- Driven wheel of an indoor robot; two are needed a year.
- Tyre: a rubber O-ring, 55 mm inside and 2.5 mm thick, stretched on. Rolling diameter 65 mm.
- Datum: the tyre's mid-plane. The hub's 24 mm flange seats 1.5 mm outboard of it. From there a 7.96 mm spigot reaches 2.8 mm inboard.
- The hub has three M3 threads on an 18 mm circle; the screws enter from inboard.
- The motor bracket's face is 7 mm inboard. Screw heads stand 2.4 mm off it, centred 21.9 mm from the axle.
- Load: 23 N on the wheel, 0.31 N m at most.
- Smooth, dry floors.

For two wheels a casting makes no sense, so each is turned from 6061-T6 bar. Rim, groove and bore come from one chucking and run true to each other. The spokes are milled and the wheel is anodised red.

The groove's root is 60.3 mm across, which stretches the O-ring by a tenth. It grips by that stretch and stands about 1 mm proud of the 63 mm rim.

A 7 mm width leaves 3.5 mm between rim and bracket. The screw heads lie inside the rim, where the recessed web clears them by 3.1 mm. The web is 3 mm thick, just longer than the hub's spigot, so the flange seats before the spigot can protrude. The 8 mm bore centres the wheel, and its chamfer on the hub side leads the spigot in.

Six windows between 13.5 and 26.5 mm radius save weight and leave 5 mm spokes. They start outside the hub's flange, which keeps its full seat. The three screw holes lie in line with spokes.

The model, in FreeCAD:

```python
"""Wheel."""

import FreeCAD as App
import Part
from FreeCAD import Vector
from math import cos, radians, sin, sqrt

M3_CLEAR = 3.4
WHEEL_D, WHEEL_W, WHEEL_WEB, RIM_ID, RIM_CHAMFER = 63, 7, 3, 55, 0.5
GROOVE_W, GROOVE_ROOT = 2.5, 60.3
SPOKES, SPOKE_W, WINDOW_IN, WINDOW_OUT, WINDOW_R = 6, 5, 13.5, 26.5, 3.5
HUB_PILOT = 8
HUB_SCREWS = 3
HUB_PCD = 18


def wheel_window():
    """The opening between two spokes, on the X axis."""
    half = radians(180 / SPOKES)
    along = Vector(cos(half), sin(half), 0)
    across = Vector(sin(half), -cos(half), 0)

    def corner(arc_r, centre_r):
        """Start, middle and end of a corner's rounding, from the rim arc to the spoke's side."""
        offset = SPOKE_W / 2 + WINDOW_R
        centre = along * sqrt(centre_r**2 - offset**2) + across * offset
        on_arc = centre * (arc_r / centre_r)
        on_side = centre - across * WINDOW_R
        middle = centre + (on_arc + on_side - centre * 2).normalize() * WINDOW_R
        return on_arc, middle, on_side

    a1, a2, a3 = corner(WINDOW_IN, WINDOW_IN + WINDOW_R)
    b1, b2, b3 = corner(WINDOW_OUT, WINDOW_OUT - WINDOW_R)
    c1, c2, c3, d1, d2, d3 = [Vector(p.x, -p.y, 0) for p in (a1, a2, a3, b1, b2, b3)]
    outline = [
        Part.Arc(c1, Vector(WINDOW_IN, 0, 0), a1),
        Part.Arc(a1, a2, a3),
        Part.LineSegment(a3, b3),
        Part.Arc(b3, b2, b1),
        Part.Arc(b1, Vector(WINDOW_OUT, 0, 0), d1),
        Part.Arc(d1, d2, d3),
        Part.LineSegment(d3, c3),
        Part.Arc(c3, c2, c1),
    ]
    return Part.Face(Part.Wire([g.toShape() for g in outline]))


HUB_HOLES = [(HUB_PCD / 2 * cos(radians(a)), HUB_PCD / 2 * sin(radians(a))) for a in range(30, 390, 360 // HUB_SCREWS)]

wheel = Part.makeCylinder(WHEEL_D / 2, WHEEL_W, Vector(0, 0, -WHEEL_W / 2))
wheel = wheel.makeChamfer(RIM_CHAMFER, [e for e in wheel.Edges if isinstance(e.Curve, Part.Circle)])

groove_x, groove_r = (GROOVE_ROOT + GROOVE_W) / 2, GROOVE_W / 2
low, high = Vector(groove_x, 0, -groove_r), Vector(groove_x, 0, groove_r)
groove = Part.Wire([
    Part.Arc(low, Vector(groove_x - groove_r, 0, 0), high).toShape(),
    Part.LineSegment(high, high + Vector(GROOVE_W, 0, 0)).toShape(),
    Part.LineSegment(high + Vector(GROOVE_W, 0, 0), low + Vector(GROOVE_W, 0, 0)).toShape(),
    Part.LineSegment(low + Vector(GROOVE_W, 0, 0), low).toShape(),
])
wheel = wheel.cut(Part.Face(groove).revolve(Vector(0, 0, 0), Vector(0, 0, 1), 360))

for side in (1, -1):
    wheel = wheel.cut(Part.makeCylinder(RIM_ID / 2, WHEEL_W, Vector(0, 0, side * WHEEL_WEB / 2), Vector(0, 0, side)))

window = wheel_window().translated(Vector(0, 0, -WHEEL_W)).extrude(Vector(0, 0, 2 * WHEEL_W))
for i in range(SPOKES):
    wheel = wheel.cut(window.rotated(Vector(0, 0, 0), Vector(0, 0, 1), i * 360 / SPOKES))

wheel = wheel.cut(Part.makeCylinder(HUB_PILOT / 2, 2 * WHEEL_W, Vector(0, 0, -WHEEL_W)))
pilot_rim = [
    e for e in wheel.Edges
    if isinstance(e.Curve, Part.Circle)
    and abs(e.Curve.Radius - HUB_PILOT / 2) < 0.01
    and abs(e.Curve.Center.z - WHEEL_WEB / 2) < 0.01
]
wheel = wheel.makeChamfer(RIM_CHAMFER, pilot_rim)

for x, y in HUB_HOLES:
    wheel = wheel.cut(Part.makeCylinder(M3_CLEAR / 2, 2 * WHEEL_W, Vector(x, y, -WHEEL_W)))

result = wheel
Part.show(result)
```
